Design the motor pinion for the base joint of a long welding robot, 400 a year.

It drives a wheel of 81 teeth, module 2, 20 degree pressure angle, at 105 mm centres. Measure along the motor shaft from its free end: the wheel's teeth lie from 0 to 16 mm and the face of the motor's pilot stands at 45 mm. The shaft is 24 mm in diameter, with an 8 × 7 mm key that stands 3 mm proud and lies from 3 to 35 mm. Motor and pinion go in together through a 60 mm hole.

Peak torque is 16 N m in both directions, at up to 3,400 rpm, in grease. Play in this mesh shows at the welding torch, so keep it under 0.1 mm at the pitch line. The wheel's teeth are already cut 0.04 mm thin. The pinion must not creep along the shaft.

Centres of 105 mm with 81 teeth leave 24 for the pinion: 2 × (81 + 24) / 2 = 105. Its tips are 52 mm across, so it passes the 60 mm hole.

At 16 N m the tooth force is 16.1 / 0.024 = 670 N, or 42 N per mm of the wheel's width. Tempered 42CrMo4 carries that without case hardening. The teeth can then be hobbed as the last step, on the ground bore, with no heat treatment afterwards to distort them. I cut them 0.04 mm thin, which makes 0.08 mm with the wheel.

The teeth are 20 mm wide, 4 more than the wheel's. A plain hub 42 mm across brings the length to 42 mm and stops 3 mm short of the motor. The keyway is broached 3.3 mm deep and leaves 6.2 mm of steel below the tooth roots. An M6 thread through the hub, over the key, takes a set screw that holds the pinion along the shaft.

The model, in CadQuery:

```python
"""J1 pinion."""

import math
import cadquery as cq

LEAD_IN = 0.5  # chamfer at every seat and spigot
J1_MOTOR_SHAFT = 24
SPUR_MODULE = 2
PINION_TEETH = 24
BACKLASH = 0.04
PINION_W, PINION_HUB, PINION_L = 20, 42, 42


def polar(r, angle):
    return r * math.cos(math.radians(angle)), r * math.sin(math.radians(angle))


def gear_outline(teeth):
    """Teeth of 20 degrees; each flank is an arc through three points of its involute, and a straight line stands for the hob's root fillet. The first tooth lies on +x."""
    pitch = SPUR_MODULE * teeth / 2
    base, tip, root = pitch * math.cos(math.radians(20)), pitch + SPUR_MODULE, pitch - 1.25 * SPUR_MODULE
    involute = lambda r: math.tan(math.acos(base / r)) - math.acos(base / r)
    half = lambda r: math.degrees((math.pi * SPUR_MODULE / 2 - BACKLASH) / (2 * pitch) + involute(pitch) - involute(max(r, base)))
    foot = max(base, root + 0.3 * SPUR_MODULE)
    flank = [(r, half(r)) for r in (foot, (foot + tip) / 2, tip)]
    toe = (root, min(half(foot) + math.degrees(0.2 * SPUR_MODULE / root), 170 / teeth))
    at = lambda point, side, k: polar(point[0], k * 360 / teeth + side * point[1])
    sketch = cq.Workplane("XY").moveTo(*at(toe, -1, 0))
    for k in range(teeth):
        if k:
            sketch = sketch.lineTo(*at(toe, -1, k))
        sketch = (
            sketch.lineTo(*at(flank[0], -1, k))
            .threePointArc(at(flank[1], -1, k), at(flank[2], -1, k))
            .lineTo(*at(flank[2], 1, k))
            .threePointArc(at(flank[1], 1, k), at(flank[0], 1, k))
            .lineTo(*at(toe, 1, k))
        )
    return sketch.close()


PINION_KEY_W, PINION_KEY_IN_HUB = 8, 3.3  # DIN 6885, by the shaft's diameter
KEYWAY_TO = J1_MOTOR_SHAFT / 2 + PINION_KEY_IN_HUB
PINION_SET_D = 6

keyway = cq.Workplane("XY").box(KEYWAY_TO, PINION_KEY_W, PINION_L, centered=(False, True, False))
set_screw = (
    cq.Workplane("YZ", origin=(0, 0, (PINION_W + PINION_L) / 2))
    .circle(PINION_SET_D / 2)
    .extrude(PINION_HUB / 2 + 1)
)

pinion = (
    gear_outline(PINION_TEETH)
    .extrude(PINION_W)
    .union(cq.Workplane("XY", origin=(0, 0, PINION_W)).circle(PINION_HUB / 2).extrude(PINION_L - PINION_W))
    .cut(cq.Workplane("XY").circle(J1_MOTOR_SHAFT / 2).extrude(PINION_L))
    .faces(">Z")
    .edges()
    .chamfer(LEAD_IN)
    .cut(keyway)
    .cut(set_screw)
)

result = pinion
```
